This is the front hood of a toy car that becomes a robot; it tips 101° about a cross axis to become the shoulders, and lets a head swing out through its top. All places are from that axis and the car's middle plane. Two fixed 2 mm pins on the axis reach in to 9.5 mm from the middle, from bosses that end at 11.3 mm. The arms that hold them, 14.45 to 16.5 mm out, have 4.2 mm round ends on the axis and run back and up from there. Slotted fingers, 12.05 to 14.15 mm out, tip the hood by a 2 mm pin on each side, 5.1 mm ahead and 4.2 mm below. The head's flap, 18.6 mm wide, turns on 1.5 mm pins 4 mm behind and 6 mm above. The cabin's edge lies 4.6 mm behind at the middle and 11.4 mm behind at 25 mm out. The 26 mm front tyres start 28.6 mm out, centred 8.7 mm behind and 8.1 mm below; the floor is 21.5 mm below. A child may pull the front edge up with 20 N. Yearly need: 200,000.

The hood is a visible panel with three pivots inside, so it is one ABS moulding with a 1.3 mm skin. Two inner ribs, 9.7 to 11.2 mm from the middle, carry the hinge, the flap and the inner ends of the tipping pins. They have 2.12 mm holes for the hinge pins and 1.62 mm holes for the flap's pins, both running fits.

The tipping pins are pressed into 1.98 mm holes. A pull of 20 N at the front edge, 20 mm ahead of the hinge, comes to about 100 N on the two pins, since they lie only 4.2 mm below it. I therefore thicken the ribs to about 2 mm at these seats, which stops about 0.2 mm short of the fingers. Alone, these seats are not enough: each pin takes 50 N at the middle of its finger, 2.2 mm out from the middle of its seat, which would press the ABS at the seat's mouth with about 95 MPa. It yields at about 45 MPa, so the pins would start to tilt loose at about half the pull. A second 1.5 mm rib therefore stands outside each finger, from 14.35 to 15.85 mm, and holds the pin's outer end. It has the outline of the seat but its top edge 0.8 mm lower, since the hood's face is lower there and the rib would otherwise stand up to 0.5 mm out of its dips. It stays 0.6 mm clear of the round ends of the hinge's arms as the hood tips.

The inner seat then bears about 23 N, or 6 MPa. The outer one bears about 27 N on the 0.9 mm of full bore that draft and lead-in leave it, or 15 MPa, a third of the yield. One straight hole runs through both ribs, with a lead-in only at its outer end, so that its core pin can be drawn out sideways. The tipping pins have to be 6.1 mm long under the head, which ends them 9.6 mm from the middle, 0.3 mm short of the flap; I ask that of their designer.

The top is open for 19 mm between the ribs, so the flap passes with 0.2 mm on each side. Wheel arches are cut wide of the tyres, and the lower front corners are drawn in to 31.3 mm. The grille's openings face forward, so a slide forms them.

The model, in FreeCAD:

```python
"""Hood, drawn where it lies in the car: nose toward -y, floor at z = 0, middle plane at x = 0, and the hinge axis at y = -55, z = 21.5."""

import math
import FreeCAD as App
import Part
from FreeCAD import Vector

wall = 1.2
skin = 1.3
relief = 0.3  # depth of the dips and lamps, and height of the raised panels
rib_draft = 0.7
grip = 0.02
snug = 0.12  # the play of the hinge pins and the flap's pins in their holes
lead_in = 0.3  # chamfer at the mouth of a bore
thin_pin, thick_pin = 1.5, 2
hood_pivot = (-55, 21.5)
hood_pin = (-60.1, 17.3)
flap_pivot = (-51, 27.5)
hood_rib_x = (9.7, 11.2)
finger_x = (12.05, 14.15)
outer_rib_x = (14.35, 15.85)  # the second rib for each hood pin, outside its finger
hood_rows = [
    (0, 0, (-43, 34.6), (-52, 32.7), (-60, 29.8), (-68, 25.2), (-74, 18.8)),
    (6.2, 0, (-43, 34.4), (-52, 32.5), (-60, 29.6), (-67.6, 25.2), (-73, 19.5)),
    (10.4, 0, (-43, 33.8), (-52, 31.9), (-60, 28.7), (-66.5, 24.6), (-71.7, 19.6)),
    (15, 0, (-43, 33.2), (-51, 31.4), (-58, 28.8), (-64.5, 25.2), (-70, 20.1)),
    (21.7, 0, (-43, 31.9), (-50, 30.6), (-56, 28.8), (-61, 26.3), (-65.8, 22.4)),
    (24, 0, (-43, 32), (-51, 31.1), (-58, 29), (-63.5, 24.6), (-68, 16.5)),
    (28.5, 0.4, (-43, 31), (-51, 30.7), (-57.5, 28.5), (-63.5, 22.5), (-68, 12.5)),
    (32, 0.9, (-43, 28.4), (-50, 28.4), (-56, 26.3), (-61.5, 20.5), (-66, 11.5)),
    (33, 1, (-43, 20), (-50, 20), (-55, 19), (-60, 15.5), (-64.5, 9.5)),
]
hood_z, lip_z = 6.8, 8.2
hood_edge = [(0, -51.9), (9.6, -50.4), (17, -47.9), (25.2, -44.4), (27, -45.6), (36, -46.4)]
hood_opening = [(0, -67.8), (7.5, -68), (9.5, -66), (9.5, -45), (0, -45)]
corner_x = 31.3
hood_corner = [(corner_x, -80), (corner_x, -63.4), (33.2, -57.6), (36, -57.6), (36, -80)]
hood_lip = [(0, -75.3), (10.3, -74.3), (11.6, -75), (24.4, -71.6), (corner_x - 0.9, -69.6), (corner_x + 0.1, -68.4), (corner_x + 0.1, -63), (0, -63)]
lip_rise = (1.3, 8, 11.6)  # the middle of the splitter stands higher: by how much, out to where, and the end of its ramp
hood_fin = [(-68.4, lip_z - 0.2), (-63, lip_z - 0.2), (-62, 17.6), (-66.4, 17.2), (-67.4, 12)]
hood_arch = [(-66.2, 2), (-64.7, 12), (-63.1, 17.6), (-60.5, 22.6), (-56.8, 26.4), (-52.4, 28.8), (-40, 28.9), (-40, 2)]
hood_dip = [(9, -55.2), (23.4, -47.4), (23.4, -50.4), (20.9, -57.8), (9, -64.4)]
hood_cheek = [(9.9, -66.4), (20.6, -60), (20.9, -63.6), (15, -67.6), (8.2, -70.6)]
nose_panel = [(0, -73.3), (5.8, -72.3), (8.9, -66.9), (0, -66.9)]
fender_crest = [(25.6, -46.6), (28.2, -48), (28.2, -54.8), (24.2, -60.8), (22.2, -57.6), (24.4, -50.8)]
hinge_notch = [(9, -54.4), (11.3, -54.2), (11.3, -51.2), (9, -51.4)]
headlamp = [(26.8, -68.4), (28.9, -63.3), (28.9, -59), (28.2, -56.6), (24.3, -62.6), (25.6, -66.4)]
corner_intake = [(29.2, -66.6), (31.6, -66), (31.6, -62.6), (29.2, -64.2)]
grille_back = [(0, -71.8), (8, -70.6), (15, -67.8), (23.4, -63.2)]
grille_cells = [
    [(-9.8, 9.9), (9.8, 9.9), (8.2, 13.3), (-8.2, 13.3)],
    [(-7.6, 14.5), (7.6, 14.5), (6.2, 18.3), (0, 17.7), (-6.2, 18.3)],
    [(11.7, 8.7), (22.8, 8.7), (22.8, 15.3), (9.5, 13.5)],
    [(8.9, 14.7), (22.8, 16.5), (21.4, 21), (15, 19), (7.5, 18.4)],
]
# The two directions of a sketch and the direction of its extrusion
PLAN = (Vector(1, 0, 0), Vector(0, 1, 0), Vector(0, 0, 1))
SIDE = (Vector(0, 1, 0), Vector(0, 0, 1), Vector(1, 0, 0))  # sketched in (y, z) and extruded along +x
FRONT = (Vector(1, 0, 0), Vector(0, 0, 1), Vector(0, -1, 0))  # sketched in (x, z) and extruded along -y


def twins(solid):
    """A feature and its mirror image."""
    return [solid, solid.mirror(Vector(0, 0, 0), Vector(1, 0, 0))]


def both(half):
    """A symmetric outline from its half at +x."""
    return half + [(-x, y) for x, y in reversed(half) if x]


def inset(ring, normal, by):
    """A flat ring of points with its sides moved inward, or outward if by is negative."""
    before, after = ring[-1:] + ring[:-1], ring[1:] + ring[:1]
    if sum(a.cross(b).dot(normal) for a, b in zip(ring, after)) < 0:
        by = -by
    moved = []
    for a, b, c in zip(before, ring, after):
        m = normal.cross(b - a).normalize()
        n = normal.cross(c - b).normalize()
        moved.append(b + (m + n) * (by / (1 + m.dot(n))))
    return moved


def pad(outline, start, end, lean=0, on=PLAN):
    """An outline extruded from start to end; it narrows toward the end by the draft angle lean."""
    u, v, normal = on
    foot = [u * a + v * b + normal * start for a, b in outline]
    rise = normal * (end - start)
    if not lean:
        return Part.Face(Part.makePolygon(foot + foot[:1])).extrude(rise)
    head = [p + rise for p in inset(foot, normal, abs(end - start) * math.tan(math.radians(lean)))]
    rings = [foot, head] + [[foot[i - 1], foot[i], head[i], head[i - 1]] for i in range(len(foot))]
    faces = [Part.Face(Part.makePolygon(ring + ring[:1])) for ring in rings]
    return Part.makeSolid(Part.makeShell(faces))


def rib(outline, across, root, tip, *eyes):
    """A web with a side profile (y, z) and round eyes (centre, diameter), between two x at the height root; its sides have draft toward the height tip."""
    x0, x1 = across
    web = pad(outline, x0 - 1, x1 + 1, on=SIDE)
    for (y, z), d in eyes:
        web = web.fuse(Part.makeCylinder(d / 2, x1 - x0 + 2, Vector(x0 - 1, y, z), Vector(1, 0, 0)))
    return web.common(pad([(x0, -120), (x1, -120), (x1, 120), (x0, 120)], root, tip, rib_draft))


def hood_skin(depth=0):
    """The hood lofted across the car, creased at every row; depth under its outer face."""
    wires = []
    for x, inward, *line in [(-x, -inward, *line) for x, inward, *line in hood_rows[:0:-1]] + hood_rows:
        x -= inward * depth
        top = [Vector(x, y + 0.9 * depth, z - depth) for y, z in line]
        foot = hood_z - 2 * depth
        corners = [top[-1], Vector(x, top[-1].y - 0.035 * (top[-1].z - foot), foot), Vector(x, top[0].y, foot), top[0]]
        crown = Part.BSplineCurve()
        crown.interpolate(Points=top, Parameters=[0.0, 1.0, 2.0, 3.0, 4.0])
        wires.append(Part.Wire([crown.toShape(), *Part.makePolygon(corners).Edges]))
    return Part.makeLoft(wires, True, True)


def ahead_of(line, by=0):
    """The plan of all that lies ahead of a symmetric line across the car."""
    return both([(x, y + by) for x, y in line] + [(line[-1][0], -110)])


def behind(line):
    return both(line + [(line[-1][0], 110)])


def grille_space():
    """All that lies ahead of the grille's back wall."""
    return pad(ahead_of(grille_back), 0, 30)


def hood_room():
    """The hollow under the hood."""
    front = ahead_of([*grille_back, (grille_back[-1][0] + wall, grille_back[-1][1])], wall)
    return hood_skin(skin).cut(pad(front, 0, 30, -rib_draft))


# The hood pin's hole runs straight through both its ribs, so that one core pin forms it
hood_bores = [(hood_pivot, thick_pin + snug, hood_rib_x[1]), (flap_pivot, thin_pin + snug, hood_rib_x[1]), (hood_pin, thick_pin - grip, outer_rib_x[1] - 0.1)]

rib_top = [(-64, 25.4), (-58, 28.6), (-52, 30.9), (-50.6, 31)]
hood = hood_skin()

# Raised panels
raised = hood_skin(-relief)
hood = hood.fuse(pad(both(nose_panel), 9, 60).common(raised))
hood = hood.fuse(twins(pad(fender_crest, 9, 60).common(raised)))

# Dips and lamps
plans = [pad(plan, 9, 60) for plan in (hood_dip, hood_cheek, hinge_notch, headlamp, corner_intake)]
hood = hood.cut(twins(plans[0].multiFuse(plans[1:]).cut(hood_skin(relief))))

# The splitter, with its fins and blocks
rise, flat, ramp = lip_rise
top = both([(flat, lip_z + rise), (ramp, lip_z), (40, lip_z), (40, 0)])
hood = hood.fuse(pad(both(hood_lip), hood_z, 12).common(pad(top, 62, 76, 1.2, FRONT)))
hood = hood.fuse(twins(rib(hood_fin, (corner_x - 1.3, corner_x + 0.3), lip_z - 0.2, 19)))
hood = hood.fuse(twins(pad([(23.6, -70.6), (29.2, -68.8), (29.2, -66), (23.6, -66)], lip_z - 0.2, 11, 20)))
hood = hood.removeSplitter()

hood = hood.cut(hood_room())
for cell in grille_cells:
    hole = pad(cell, 62, 80, -1, FRONT).common(grille_space())
    hood = hood.cut(twins(hole) if cell[0][0] > 0 else hole)
hood = hood.cut(twins(pad(hood_corner, hood_z, 30, -rib_draft)))
hood = hood.cut(twins(pad(hood_arch, 24, 40, on=SIDE)))
hood = hood.cut(pad(behind(hood_edge), 0, 40))
hood = hood.cut(pad(both(hood_opening), 20, 40))

# Two ribs carry the hinge, the hood pin and the flap
profile = [*rib_top, (-49, 28.4), (-49.1, 26.7), (-53, 20.6), (-58.6, 16), (-62.1, 17)]
hood = hood.fuse(twins(rib(profile, hood_rib_x, 31, 14, (flap_pivot, 4.2))))
seat = [rib_top[0], (-57.4, 28.8), (hood_pin[0] + 2.2, hood_pin[1]), (hood_pin[0] - 2.2, hood_pin[1])]
hood = hood.fuse(twins(rib(seat, (hood_rib_x[0], finger_x[0]), 31, 14, (hood_pin, 4.4))))
# A second rib holds the outer end of each hood pin; its top is lower, to stay under the dips
outer_seat = [(-64, 24.6), (-57.4, 28), (hood_pin[0] + 2.2, hood_pin[1]), (hood_pin[0] - 2.2, hood_pin[1])]
hood = hood.fuse(twins(rib(outer_seat, outer_rib_x, 31, 14, (hood_pin, 4.4))))
hood = hood.removeSplitter()

for (y, z), d, mouth in hood_bores:
    start, inward = Vector(mouth, y, z), Vector(-1, 0, 0)
    hood = hood.cut(twins(Part.makeCylinder(d / 2, mouth - hood_rib_x[0] + 1, start, inward)))
    hood = hood.cut(twins(Part.makeCone(d / 2 + lead_in, d / 2, lead_in, start, inward)))

result = hood
Part.show(result)
```
